A servo's three-core lead leaves through the end wall of its case. This part keeps pulls and bends away from the solder joints inside, and keeps splashed water out. The datum is the lead's axis at the wall's outer face.
- Lead: three round cores of 1.3 mm, side by side at 1.35 mm pitch, threaded from inside and bonded in place.
- Wall: 1.3 mm thick, with a notch 5.7 mm wide and 2.6 mm high, its upper corners rounded to 0.6 mm. The notch is open at the bottom, 1.4 mm below the axis, where a flat cover closes it.
- The part is pushed into the notch from below before the cover goes on.
- Room: 1.65 mm inside the wall, up to the circuit board's edge; 8 mm outside.
- Mud, water and handling; 30,000 a year.

Nitrile rubber can seal on both the cores and the case, so one moulding does both jobs. The neck is 6 x 2.9 mm, 0.3 mm over the notch each way, and the closed case clamps it onto the lead. Its round upper corners lead it in.

Inside, a flange 8 mm wide and 1.2 mm thick bears on the wall, so a pull on the lead goes into the case. Outside, the boot covers the notch with a 6.6 x 3.6 mm root and tapers over 7 mm to 5.3 x 2.6 mm, which spreads the bend. About 0.7 mm of rubber is left round the cores at the tip, enough to fill in the mould.

The way through follows the three cores with 1.2 mm holes, 0.1 mm tight. A funnel 1 mm deep in the flange lets them be threaded from inside.

CAD program (CadQuery, mm):

```python
"""Strain relief. Its origin is on the lead's axis, in the end wall's outer face."""

import cadquery as cq

LOWER_SEAM = 3.2
MIDDLE_WALL = 1.3
LEAD_Z = 4.6
CORE_PITCH = 1.35
CORE_HOLE, CORE_WEB, FUNNEL_DEPTH, FUNNEL_FLARE = 1.2, 0.6, 1, 0.3  # the boot's way follows the ribbon's three cores and seals on them
BOOT_LENGTH, BOOT_ROOT, BOOT_CORNER, BOOT_EDGE = 7, (6.6, 3.6), 1.25, 0.4  # width, height
BOOT_TIP = (5.3, 2.6)  # it ends in the least wall that fills, not in a feather edge
RELIEF_NECK, RELIEF_FLANGE, RELIEF_GAP, FLANGE_THICK = (6, 2.9), (8, 3.9), MIDDLE_WALL, 1.2  # the flange bears on the wall
NECK_CORNER = 0.9


def round_topped(width, height, corner, length):
    """The strain relief's neck; it stands on z = 0 and runs from x = 0 along +x."""
    return (
        cq.Workplane("XY")
        .box(length, width, height, centered=(False, True, False))
        .edges("|X and >Z")
        .fillet(corner)
    )


def lead_slot():
    """The way of the three cores, with a funnel in the flange from which they are threaded."""
    mouth = -RELIEF_GAP - FLANGE_THICK
    length = BOOT_LENGTH - mouth
    slot = (
        cq.Workplane("YZ", origin=(mouth, 0, 0))
        .rect(2 * CORE_PITCH, CORE_WEB)
        .extrude(length)
        .rarray(CORE_PITCH, 1, 3, 1)
        .circle(CORE_HOLE / 2)
        .extrude(length)
    )
    wide = CORE_HOLE + 2 * FUNNEL_FLARE
    narrow = CORE_WEB - 2 * 0.05
    funnel = (
        cq.Workplane("YZ", origin=(mouth, 0, 0))
        .slot2D(2 * CORE_PITCH + wide, wide)
        .workplane(offset=FUNNEL_DEPTH)
        .slot2D(2 * CORE_PITCH + narrow, narrow)
        .loft(ruled=True)
    )
    return slot.union(funnel)


root = cq.Sketch().rect(*BOOT_ROOT).vertices().fillet(BOOT_CORNER)
tip = cq.Sketch().rect(*BOOT_TIP).vertices().fillet(BOOT_CORNER)
boot = (
    cq.Workplane("YZ")
    .placeSketch(root, tip.moved(cq.Location(cq.Vector(0, 0, BOOT_LENGTH))))
    .loft()
    .faces(">X")
    .edges()
    .fillet(BOOT_EDGE)
)

neck = round_topped(*RELIEF_NECK, NECK_CORNER, RELIEF_GAP).translate((-RELIEF_GAP, 0, LOWER_SEAM - LEAD_Z))
flange = (
    cq.Workplane("XY", origin=(-RELIEF_GAP - FLANGE_THICK, 0, LOWER_SEAM - LEAD_Z))
    .box(FLANGE_THICK, *RELIEF_FLANGE, centered=(False, True, False))
)

result = boot.union(neck).union(flange).cut(lead_slot())
```
